- Purpose: a swivelling caster reaches down through a round opening in a robot's floor plate. Dirt and water that it throws up must not get into the body.
- Datum: the opening's centre, on top of the floor plate.
- Opening: 144 mm across, in 5 mm steel.
- Caster: sweeps a 130 mm circle and shifts up to 2 mm fore and aft on its sprung arm. Its wheels reach 50 mm above the plate at most.
- Above: the arm that carries the caster comes down to 62 mm over the plate at the rear of the opening.
- Around: the nearest upright of the chassis is 75 mm from the centre.
- Yearly need: 2,000. Wet floors, no load.

A closed ring round the opening does the job with one simple piece. It is a strip of 1.5 mm DC01, 56 mm wide, rolled to 144 mm inside diameter, welded shut and tumbled. Then it is welded to the floor plate.

The bore equals the opening, so there is no ledge for dirt, and the caster keeps (144 - 130) / 2 - 2 = 5 mm at its worst. The outside radius is 73.5 mm, 1.5 mm short of the nearest upright, which is why the strip is thin.

The height lies between two moving things. At 56 mm the ring stands 6 mm above the wheels at their highest, and stays 6 mm under the arm at its lowest. A ring turned or cut from tube would do the same, but the strip wastes hardly any steel.

The part in build123d (millimetres):

```python
"""Caster collar. A ring round the caster's opening in the floor plate."""

from build123d import *

CLEARANCE = 25
FLOOR_T = 5
FLOOR_Z = CLEARANCE + FLOOR_T
COLLAR_T = 1.5
COLLAR_TOP = 86
CASTER_ROOM = 144


def pierce(d, spots=((0, 0),)):
    """Round holes in the open sketch."""
    with Locations(*spots):
        Circle(d / 2, mode=Mode.SUBTRACT)


with BuildPart() as collar:
    with BuildSketch():
        Circle(CASTER_ROOM / 2 + COLLAR_T)
        pierce(CASTER_ROOM)
    extrude(amount=COLLAR_TOP - FLOOR_Z)

result = collar.part
```
